- The fixed iron core of a small two-pole, three-phase, 50 Hz motor whose rotor turns around it.
- Inside: an aluminium tube, 26.05 mm across, 0 to -0.015. The core is pressed onto it against a shoulder and must not slip at 0.75 Nm.
- Outside: a rotor with a 66.6 mm bore and 35 mm of active length; the air gap is to be 0.3 mm.
- Winding: two coils of 610 turns a phase in 0.224 mm wire, single layer, 230 V a phase, winding factor 0.966.
- The slots get a moulded lining up to 1.15 mm thick. Copper should fill less than half of the lined slot.
- The wire is laid in by machine from outside.
- Yearly need: 50,000.

Six coils in a single layer need 12 slots. The core is 66 mm outside for the 0.3 mm gap, 26 mm inside for the press fit, and 35 mm long like the rotor.

The flux is 230 / (4.44 x 50 x 1,220 x 0.966) = 0.88 mWb a pole. Half of it passes the 8 mm yoke, giving 1.6 T. The busiest tooth carries sin 15° of it, 0.23 mWb through 4.2 x 35 mm², also about 1.6 T. Both are upper values, since the winding's voltage drop lowers them.

Parallel teeth leave slots that widen outward. The copper in one, 24 mm², fills about 40% of the lined room. The mouths are 3.5 mm wide, so they still pass wire after lining.

M400-50A sheet, 0.5 mm thick, keeps eddy currents down. It is stamped with one outline and interlocked; bore and rim are ground in one holding.

The model, in CadQuery:

```python
"""Stator stack. z runs along the tube; the end face that meets the tube's shoulder is at z = 26, not at 0."""

from math import cos, radians, tan
import cadquery as cq

TUBE_D = 26
STACK_Z, STACK_L = 26, 35
STATOR_R = 33
SLOTS, TOOTH, SLOT_MOUTH = 12, 4.2, 3.5
SLOT_ROOT, SLOT_SHOULDER, SLOT_TOP = 21, 30.4, 32.1
LINER = 1.15


def slot():
    """One stator slot along x, between parallel teeth, without its mouth."""
    flank = [(x, x * tan(radians(180 / SLOTS)) - TOOTH / 2 / cos(radians(180 / SLOTS))) for x in (SLOT_ROOT, SLOT_SHOULDER)]
    side = [*flank, (SLOT_TOP, SLOT_MOUTH / 2)]
    return (
        cq.Workplane("XY", origin=(0, 0, STACK_Z))
        .polyline([(x, -y) for x, y in side] + side[::-1])
        .close()
        .extrude(STACK_L)
        .edges("|Z")
        .filter(lambda e: e.Center().x < SLOT_SHOULDER + 0.1)
        .fillet(LINER + 0.5)
    )


def open_slots():
    mouth = (
        cq.Workplane("XY", origin=(0, 0, STACK_Z))
        .center(SLOT_TOP, 0)
        .rect(5, SLOT_MOUTH)
        .extrude(STACK_L)
    )
    room = slot().union(mouth).val()
    return (
        cq.Workplane("XY")
        .polarArray(0, 180 / SLOTS, 360, SLOTS)
        .eachpoint(lambda loc: room.moved(loc), True)
    )


stock = 0

stack = (
    cq.Workplane("XY", origin=(0, 0, STACK_Z))
    .circle(STATOR_R + stock)
    .circle(TUBE_D / 2 - stock)
    .extrude(STACK_L)
    .cut(open_slots())
)

result = stack
```
